Two of these shafts cross the chassis of a lift cart. Each has a crank at both ends, and the cranks push castors down until the cart stands on them.

Requirements, with x from the cart's middle:

- It turns through 48 degrees in two bronze bushes of 30 mm bore, from x = 212.5 to 242.5 on each side.
- The cranks are plates 20 mm thick, from x = 245 to 265, with a 22 mm square hole. Both must point the same way.
- A 5 mm cap with an M10 x 20 bolt holds each crank on, without play along the shaft.
- If the whole cart, 600 kg, rests on one side, the shaft carries 520 N m from end to end.
- In that case the end on that side also bears 3 kN, 55 mm outside the crank's inner face.
- It slides in from one side through both bushes.
- Damp air; 400 a year.

The shaft is turned from 42CrMo4 and ground to 29.95 mm, so it runs freely in its 30 mm bushes and passes through both from one side. Each end is milled to a square of 21.9 mm, which carries torque without a key. Both squares are milled in line, so the cranks agree.

The square is the weak section: 520 N m gives about 240 MPa in shear there, against 99 in the round part. The bending from the castors adds 94 MPa. That is why I choose this steel.

The square is 19.5 mm long, half a millimetre less than the crank is thick. The cap therefore presses on the crank and not on the shaft's end, and clamps it against the shoulder at x = 245. The M10 holes are 24 mm deep, so the bolt can't bottom. The whole shaft is 529 mm long, and zinc-plated against the damp.

The model, in build123d:

```python
"""Rocker shaft, drawn along z: z here is the cart's x, with 0 at the cart's middle."""

from build123d import *

SIDES = (-1, 1)
FIT = 0.05  # comes off every running shaft
END_PLAY = 0.5
LEAD = 1  # lead-in chamfer
END_TAP = 24
ROCKER_D = 30
ROCKER_SQUARE = 22
SQUARE_PLAY = 0.1
CRANK_X = 245
CRANK_T = 20


def slab(x0, x1, y0, y1, z0, z1, mode=Mode.ADD):
    with Locations((min(x0, x1), min(y0, y1), min(z0, z1))):
        Box(abs(x1 - x0), abs(y1 - y0), abs(z1 - z0), align=Align.MIN, mode=mode)


def outline(points, plane=Plane.XY):
    """A sketch through corners (u, v) or (u, v, radius)."""
    with BuildSketch(plane) as shape:
        with BuildLine():
            Polyline(*[p[:2] for p in points], close=True)
        make_face()
        for p in points:
            if len(p) > 2:
                fillet(shape.vertices().sort_by_distance((*p[:2], 0))[0], p[2])
    return shape.sketch


def turned(profile, mode=Mode.ADD):
    """Revolves (radius, z) points about z."""
    revolve(outline(profile, Plane.XZ), Axis.Z, mode=mode)


ROCKER_END = CRANK_X + CRANK_T - END_PLAY

r, flat = (ROCKER_D - FIT) / 2, (ROCKER_SQUARE - SQUARE_PLAY) / 2
half = [(r, ROCKER_END - LEAD), (r - LEAD, ROCKER_END), (5, ROCKER_END), (5, ROCKER_END - END_TAP), (0, ROCKER_END - END_TAP)]
with BuildPart() as shaft:
    turned([(r, -z) for r, z in half[::-1]] + half)
    for end in SIDES:
        for s in SIDES:
            slab(s * flat, s * r, -r, r, end * CRANK_X, end * ROCKER_END, Mode.SUBTRACT)
            slab(-r, r, s * flat, s * r, end * CRANK_X, end * ROCKER_END, Mode.SUBTRACT)

result = shaft.part
```
